Inside a robot gripper one small motor turns a cross shaft with a worm at each end. This part holds motor and shaft together as a unit that is tested before it goes in.

x runs along the shaft, y out from the tool face, z up from the body's split plane. The Ø6 shaft lies at y = 49, z = 0, in two ball bearings 13 × 5 mm. The left worm's hub ends at x = −16.5; on the right a spur gear starts at x = 12. The motor, Ø22 × 45, lies at y = 29.5 and reaches toward −x. It has a Ø10 pilot and two M2 threads on a 17 mm circle.

The body's floor is at z = −14, free from y = 17 to 55.2 and x = ±18, with corners of 2.5 mm radius. From z = −12 upward there is room to y = 63, and the top is at z = 12. Two M3 screws come up through the floor at x = −5.8 and 0.8, and two 3 mm dowels stand at x = −13 and 8, all at y = 45.

The worms sit at x = ±26 and drive two toothed sectors, which turn in the body at y = 66. The worms push the shaft toward −y with up to 400 N, half of it each. 200 sets a year.

Gear mesh depends on the 19.5 mm between motor and shaft, so both are bored in one piece of 6061, milled from solid.

The piece is an L. A block 28.5 mm long and 16 mm wide holds the shaft. Its ends are the bearing seats, 13 mm wide and 5 mm deep, with an 11 mm bore between them that leaves a shoulder for each outer ring. A 2.5 mm wall goes on from the right end to y = 19 and carries the motor. The M2 screws are countersunk in it, because the gears run right beside that face.

The foot stands on the floor at z = −14. Its far edge is cut back to y = 55 there, to clear the end of the well by 0.2 mm. Left sharp, the foot's corner at x = −16.5 would still cut 0.01 mm into the well's rounded one: its 0.5 mm chamfer clears that by 0.15 mm. Two tapped M3 holes hold it down.

The dowels take the worms' push. Its middle is at x = 0, nearer the right dowel, which bears 400 × 13 / 21 = 248 N: on a 3 mm pin that is 35 MPa, little for steel. They also fix the worms' distance from the sectors, which screws in clearance holes couldn't do.

The model, in FreeCAD:

```python
"""Drive carrier. Holds the motor and the cross shaft's two bearings at the spur gears' centre distance.
Two dowels place it in the body, whose holes for them are reamed in one set-up with the sectors' bores: they set the worms' centre distance."""

import FreeCAD as App
import Part
from FreeCAD import Vector

PITCH = {2: 0.4, 2.5: 0.45, 3: 0.5, 4: 0.7, 5: 0.8, 6: 1, 8: 1.25, 10: 1.5}  # ISO 261
CLEAR = {2: 2.4, 2.5: 2.9, 3: 3.4, 4: 4.5, 5: 5.5, 6: 6.6, 8: 9, 10: 11}  # ISO 273
SUNK_HEAD, SUNK_BELOW = 2.24, 0.2  # ISO 10642 head over thread; how far a head lies under its face
CRANK_AT = Vector(26, 66, 0)
WORM_MODULE = 1
WORM_D = 12
SECTOR_TEETH = 22
SPUR_MODULE = 0.5
PINION_TEETH = 28
SPUR_TEETH = 50
CROSS_BEARING = (13, 5)
WORM_Y = CRANK_AT.y - (WORM_D + WORM_MODULE * SECTOR_TEETH) / 2
GRIP_MOTOR_Y = WORM_Y - SPUR_MODULE * (PINION_TEETH + SPUR_TEETH) / 2
GRIP_MOTOR_PCD = 17
CARRIER_X = (-16.5, 12)
CARRIER_W = 16
CARRIER_WALL = 2.5
WELL_Y = 17
WELL_DEPTHS = (12, 14, 26)
CARRIER_SCREWS = [(x, WORM_Y - 4) for x in (-5.8, 0.8)]
CARRIER_DOWELS = [(x, WORM_Y - 4) for x in (-13, 8)]
CARRIER_DOWEL = 3
CARRIER_DOWEL_DEPTH = 4.5
LEFT, RIGHT, DOWN = Vector(-1, 0, 0), Vector(1, 0, 0), Vector(0, 0, -1)


# A place is a point on a face and the face's normal, which points out of the material.
def level(points, z, normal):
    return [(Vector(x, y, z), normal) for x, y in points]


def outline(points, z):
    """A polygon of (x, y)."""
    corners = [Vector(x, y, z) for x, y in points]
    return Part.Face(Part.makePolygon(corners + corners[:1]))


def block(x, y, z):
    """A box between two values of each of x, y and z."""
    return Part.makeBox(x[1] - x[0], y[1] - y[0], z[1] - z[0], Vector(x[0], y[0], z[0]))


def about(width, middle=0.0):
    return middle - width / 2, middle + width / 2


def drill(shape, places, d, depth):
    return shape.cut([Part.makeCylinder(d / 2, depth, point, -normal) for point, normal in places])


def tap(shape, places, thread, depth):
    """A blind thread, with the tap drill going on beneath it."""
    shape = drill(shape, places, thread, depth)
    return drill(shape, places, round(thread - PITCH[thread] + 0.01, 1), depth + 2 * PITCH[thread])


def countersink(shape, places, thread, depth):
    mouth = SUNK_HEAD * thread / 2 + SUNK_BELOW + 0.2
    shape = shape.cut([
        Part.makeCone(mouth, thread / 2, mouth - thread / 2, point + normal * 0.2, -normal)
        for point, normal in places
    ])
    return drill(shape, places, CLEAR[thread], depth)


MOTOR_SCREWS = [(Vector(CARRIER_X[1], GRIP_MOTOR_Y, z), RIGHT) for z in about(GRIP_MOTOR_PCD)]

(left, right), floor = CARRIER_X, -WELL_DEPTHS[1]
wall, (near, far) = right - CARRIER_WALL, about(CARRIER_W, WORM_Y)

carrier = outline([(left, far), (left, near), (wall, near), (wall, WELL_Y + 2), (right, WELL_Y + 2), (right, far)], floor).extrude(Vector(0, 0, 11.5 - floor))
carrier = carrier.cut(block(CARRIER_X, (WORM_Y + 6, far), (floor, -11.5)))
corner = outline([(left, WORM_Y + 5.5), (left + 0.5, WORM_Y + 6), (left, WORM_Y + 6)], floor)
carrier = carrier.cut(corner.extrude(Vector(0, 0, -11.5 - floor)))  # clears the well's rounded corner
ends = [(Vector(left, WORM_Y, 0), LEFT), (Vector(right, WORM_Y, 0), RIGHT)]
carrier = drill(carrier, ends, *CROSS_BEARING)
carrier = drill(carrier, ends[:1], CROSS_BEARING[0] - 2, right - left)
carrier = drill(carrier, [(Vector(right, GRIP_MOTOR_Y, 0), RIGHT)], 10, CARRIER_WALL)
carrier = countersink(carrier, MOTOR_SCREWS, 2, CARRIER_WALL)
carrier = tap(carrier, level(CARRIER_SCREWS, floor, DOWN), 3, 7)
carrier = drill(carrier, level(CARRIER_DOWELS, floor, DOWN), CARRIER_DOWEL + 0.02, CARRIER_DOWEL_DEPTH)

result = carrier.removeSplitter()
Part.show(result)
```
